In our oxidation furnace, two horizontal carrier rods take the wafers into a quartz tube of 204 mm bore. Between the wafers and the tube's door we want a set of three discs that slows the exchange of hot gas with the cooler door end. Please design the disc.

Take the tube's axis as datum. The discs ride on the rods' quartz sheaths, 23 mm in diameter, whose centres lie 28 mm to each side and 76 mm below. Three 6 mm quartz ties join the set at a pitch of 35 mm. They pass 60 mm to the left, 60 mm to the right and 60 mm above the axis.

The set travels in and out with every load. It must never touch the tube, so keep 5 mm clear all round. Process gas still has to get past to the door's vent. The hot zone runs at up to 1,200 °C in oxygen and steam, and metal traces would spoil the wafers. Sixty discs a year.

Quartz is the natural choice here: it stands the heat and the steam, brings no metal near the wafers, and can be fused to the quartz ties. The disc is cut from 3 mm plate.

- **Diameter:** 186 mm in a 204 mm bore leaves a 9 mm ring. That is more than the 5 mm asked for, and the gas passes through it to the vent.
- **Seats:** two notches, 24 mm wide, open at the disc's lower edge. Their round tops sit on the 23 mm sheaths with 0.5 mm of play each side. Because they are open below, the fused set can be lifted off the sheaths.
- **Tie holes:** three of 6.4 mm, two at mid-height and one above. Quartz rod can come a tenth or two over size, so a 6 mm tie may not go into a 6 mm hole. At 6.4 mm even a rod of 6.2 mm has 0.2 mm of play, and the glass closes the gap when the ties are fused in. The ties keep the discs upright, which 3 mm of plate on two round sheaths could not do alone.
- **Middle notch:** 12 mm wide, at the lower edge.

A disc weighs at most π/4 × 18.6² × 0.3 cm³ × 2.2 g/cm³ = 180 g, so it adds little to the rods' load.

The part in OpenSCAD (millimetres):

```openscad
// Baffle.

$fn = 360;

SIDES = [-1, 1];
BAFFLE_D = 186;
BAFFLE_T = 3;
BAFFLE_TIE_D = 6;
BAFFLE_TIE_PLAY = 0.4;  // quartz rod can come 0.2 over size; fusing closes the gap
BAFFLE_TIES = [[-60, 0], [60, 0], [0, 60]];
ROD_Y = 28;
SHEATH_D = 23;
SHEATH_DROP = 76;
SHEATH_SPOTS = [for (side = SIDES) [side * ROD_Y, -SHEATH_DROP]];

// Upright slot, centred, with its overall length along y
module slot(length, width) {
    hull()
        for (side = SIDES)
            translate([0, side * (length - width) / 2])
                circle(d = width);
}

module baffle() {
    linear_extrude(BAFFLE_T)
        difference() {
            circle(d = BAFFLE_D);

            // it rides on the sheaths
            for (spot = SHEATH_SPOTS)
                translate([spot[0], spot[1] - SHEATH_D - 1.5])
                    slot(3 * (SHEATH_D + 1), SHEATH_D + 1);

            for (tie = BAFFLE_TIES)
                translate(tie)
                    circle(d = BAFFLE_TIE_D + BAFFLE_TIE_PLAY);

            translate([0, -BAFFLE_D / 2])
                slot(48, 12);
        }
}

baffle();
```
